A car door lock needs a black trim ring that hides its flange and the edge of its bright cap, and stays on through car washes, sun and frost. Measured from the cap's face, the flange is 30 mm across and lies 2.8 to 4.3 mm back; a nose 21.5 mm across reaches to 1.2 mm back, and the door skin is at 5.7 mm. The cap is 18.2 mm across and turns with the key, whose slot is 10 mm long; the key's head stops 3 mm in front of the cap. The flange has a notch 5.15 mm wide and 0.95 mm deep at the top and a drain up to 3.5 mm wide at the bottom, where water must get out. The ring may be 38 mm across. 100,000 are needed a year.

It carries no load but must stretch once over the flange, so it is moulded in black PA6. A bead 0.35 mm high snaps behind the flange. Stretching over a 15 mm radius costs 0.35 / 15 = 2.3% strain, which the nylon takes, and the same low bead strips off the mould's core.

The outside is 34 mm across. The opening is 15 mm, so the lip covers 1.6 mm of the cap's edge all round and still clears the 10 mm slot. The lip's underside stays 0.5 mm in front of the cap, which can turn freely, and its top is 1.25 mm in front, short of the key's head.

A peg 5 mm wide enters the top notch. It is too wide for the drain, so the ring can't go on upside down, and the 3 mm weep hole in the rim always lies at the bottom.

The model, in FreeCAD:

```python
"""Bezel."""

import math

import FreeCAD as App
import Part
from FreeCAD import Vector

OPEN_DRAFT = 2
SHUT_DRAFT = 3
KEYWAY_ANGLE = -45  # of the key slot's length, from the x axis
COUNTERBORE_D = 18.4
FLANGE_D = 30
FLANGE_ZS = (-2.8, -4.3)
DOOR_SEAT_D = 27
DOOR_Z = -5.7
NOSE_D = 21.5
DRAIN_W, DRAIN_AT = 3, KEYWAY_ANGLE + 90  # straight down in the door
BEZEL_D, BEZEL_HOLE, BEZEL_Z, BEZEL_LIP = 34, 15, 1.25, 0.5
BROW_D, BROW_Z, BROW_R = 31.4, 0.75, 1.6
BEAD = 0.35  # snaps behind the flange
PEG_W, PEG_H = DRAIN_W + 2, 0.8  # too wide for the drain, it fits only its notch in the flange and keeps the weep hole at the bottom


def round_corner(before, corner, after, radius):
    """Start, middle and end of the rounding between the two lines that meet at the corner."""
    back_along = (before - corner).normalize()
    along = (after - corner).normalize()
    inward = (back_along + along).normalize()
    half = back_along.getAngle(along) / 2
    setback = radius / math.tan(half)
    middle = corner + inward * (radius / math.sin(half) - radius)
    return corner + back_along * setback, middle, corner + along * setback


def round_arc_end(arc, corner, line_end, radius):
    """Start, middle and end of the rounding from the arc to the line that leaves its corner."""
    centre, arc_radius = arc.Curve.Center, arc.Curve.Radius
    along = (line_end - corner).normalize()
    inward = Vector(-along.z, 0, along.x)
    if inward.dot(arc.CenterOfMass - corner) < 0:
        inward = inward * -1
    offset = corner + inward * radius - centre
    b = offset.dot(along)
    c = offset.dot(offset) - (arc_radius - radius) ** 2
    on_line = corner + along * (-b - math.sqrt(b**2 - c))
    middle = on_line + inward * radius
    on_arc = centre + (middle - centre).normalize() * arc_radius
    outermost = middle + (corner - middle).normalize() * radius
    return on_arc, outermost, on_line


def radial_bar(angle, inner_r, outer_r, width, zs, taper):
    """From inner_r out to outer_r, down between two heights."""
    drop = zs[0] - zs[1]
    inset = drop * math.tan(math.radians(taper))
    bar = Part.makeWedge(
        inner_r, 0, -width / 2, -width / 2 + inset, inner_r + inset,
        outer_r, drop, width / 2, width / 2 - inset, outer_r - inset,
    )
    turn = App.Rotation(Vector(0, 0, 1), angle) * App.Rotation(Vector(1, 0, 0), -90)
    bar.Placement = App.Placement(Vector(0, 0, zs[0]), turn)
    return bar


def weep_hole():
    # Lets the water out under the bezel's rim
    return radial_bar(
        DRAIN_AT, DOOR_SEAT_D / 2, BEZEL_D / 2 + 1, DRAIN_W, (FLANGE_ZS[1], DOOR_Z), -SHUT_DRAFT
    )


front, back = FLANGE_ZS
lip, seat, crown = BEZEL_LIP, FLANGE_D / 2, (BEZEL_HOLE + BROW_D) / 4

crown_point = Vector(crown, 0, (BEZEL_Z + BROW_Z) / 2 + 0.15)
hole_edge = Vector(BEZEL_HOLE / 2, 0, BEZEL_Z)
hole_lip = Vector(BEZEL_HOLE / 2, 0, lip)
brow_edge = Vector(BROW_D / 2, 0, BROW_Z)
side_top = Vector(BEZEL_D / 2, 0, back)
side_bottom = Vector(BEZEL_D / 2, 0, DOOR_Z)
rim_inside = Vector(seat + 0.2, 0, DOOR_Z)
seat_top = Vector(seat - 0.7, 0, front + 0.24)
hollow = Vector(seat - 0.8, 0, BROW_Z - 1.2)
nose = Vector(NOSE_D / 2, 0, lip - 0.6)

face_arc = Part.Arc(hole_edge, crown_point, brow_edge).toShape()
brow = round_arc_end(face_arc, brow_edge, side_top, BROW_R)
rim = round_arc_end(face_arc, hole_edge, hole_lip, 0.3)
side = round_corner(brow[2], side_top, side_bottom, BROW_R)
foot = round_corner(side_top, side_bottom, rim_inside, 0.5)
inner = round_corner(seat_top, hollow, nose, 0.8)

section = Part.Wire([
    Part.Arc(rim[0], crown_point, brow[0]).toShape(),
    Part.Arc(*brow).toShape(),
    Part.makeLine(brow[2], side[0]),
    Part.Arc(*side).toShape(),
    Part.makeLine(side[2], foot[0]),
    Part.Arc(*foot).toShape(),
    Part.makePolygon([
        foot[2],
        rim_inside,
        # bead and seat for the flange
        Vector(seat - BEAD, 0, back - 0.6),
        Vector(seat - BEAD, 0, back - 0.2),
        Vector(seat, 0, back),
        Vector(seat, 0, front - 0.6),
        seat_top,
        inner[0],
    ]),
    Part.Arc(*inner).toShape(),
    Part.makePolygon([inner[2], nose, Vector(COUNTERBORE_D / 2, 0, lip), hole_lip, rim[2]]),
    Part.Arc(rim[2], rim[1], rim[0]).toShape(),
])

bezel = Part.Face(section).revolve(Vector(0, 0, 0), Vector(0, 0, 1), 360)

peg = radial_bar(
    DRAIN_AT + 180, seat - PEG_H, seat + PEG_H, PEG_W, (front + 0.3, back - 0.3), OPEN_DRAFT
)

result = bezel.fuse(peg).cut(weep_hole())
Part.show(result)
```
